- Catches a slide's table at the end of its stroke: 0.5 J each time, at up to 0.8 m/s, then up to 982 N held, at which holder and cup may touch.
- Sits in a steel holder: pocket 9.2 mm wide, 4.5 deep. Its floor is 4 mm thick with a 4 mm hole, opening behind into an 8.1 mm bore.
- Lands in a steel cup: pocket 9.2 mm wide, 6 deep, corner radius 0.8.
- At first touch, holder and cup are 1.5 mm apart. They should not meet under 0.5 J.
- Must stay in the holder by itself, yet be pushed out from behind when worn.
- Dry indoor air. Moulds with moving cores are out.
- 3,000 a year plus spares.

First touch fixes the free length: 4.5 + 6 + 1.5 = 12 mm. Taking 0.5 J within 1.5 mm needs at least 2 x 0.5 J / (1.5 mm)² = 444 N/mm.

A solid cylinder 8 mm across, in TPU of Shore 55 D at about 150 MPa, gives 150 x 50.3 / 12 = 630 N/mm. It gives 1.3 mm under the blow. Squeezed by 1.5 mm it swells to about 8.6 mm, which the 9.2 mm pockets allow. A 1 mm radius at the tip clears the cup's corner.

A 4.2 mm stem grips in the hole, and a 5 mm barb catches behind the floor, tapered so that it can be pushed in from the pocket. The mould parts along the axis, so each plate forms half of the barb and no core is needed. Life under repeated blows is to be tested.

The model, in FreeCAD:

```python
"""Buffer. At its free length, with its shoulder at z = 0."""

import FreeCAD as App
import Part
from FreeCAD import Vector

LEAD = 0.4  # by which the barb's tip clears the holder's hole all round, to lead it in
BUFFER_D, BUFFER_L, BUFFER_TIP_R = 8, 12, 1
STEM_D, STEM_PRESS, WEB_T = 4, 0.2, 4  # the buffer's stem passes through the pocket's floor
BARB_D, BARB_L, BARB_PLAY = 5, 2.5, 0.15  # and catches behind it, where a worn buffer is pushed out


def half_section(points):
    """The half section of a round piece about z, through (diameter, z) points."""
    corners = [Vector(d / 2, 0, z) for d, z in points]
    return Part.Face(Part.makePolygon(corners + corners[:1]))


stem, catch = STEM_D + STEM_PRESS, WEB_T + BARB_PLAY
section = half_section([
    (0, -BUFFER_L), (BUFFER_D, -BUFFER_L), (BUFFER_D, 0),
    (stem, 0), (stem, catch), (BARB_D, catch + 0.2),
    (STEM_D - 2 * LEAD, catch + BARB_L), (0, catch + BARB_L),
])
buffer = section.revolve(Vector(0, 0, 0), Vector(0, 0, 1), 360)
tip = [e for e in buffer.Edges if e.BoundBox.ZMax < -BUFFER_L + 0.01]
buffer = buffer.makeFillet(BUFFER_TIP_R, tip)

result = buffer
Part.show(result)
```
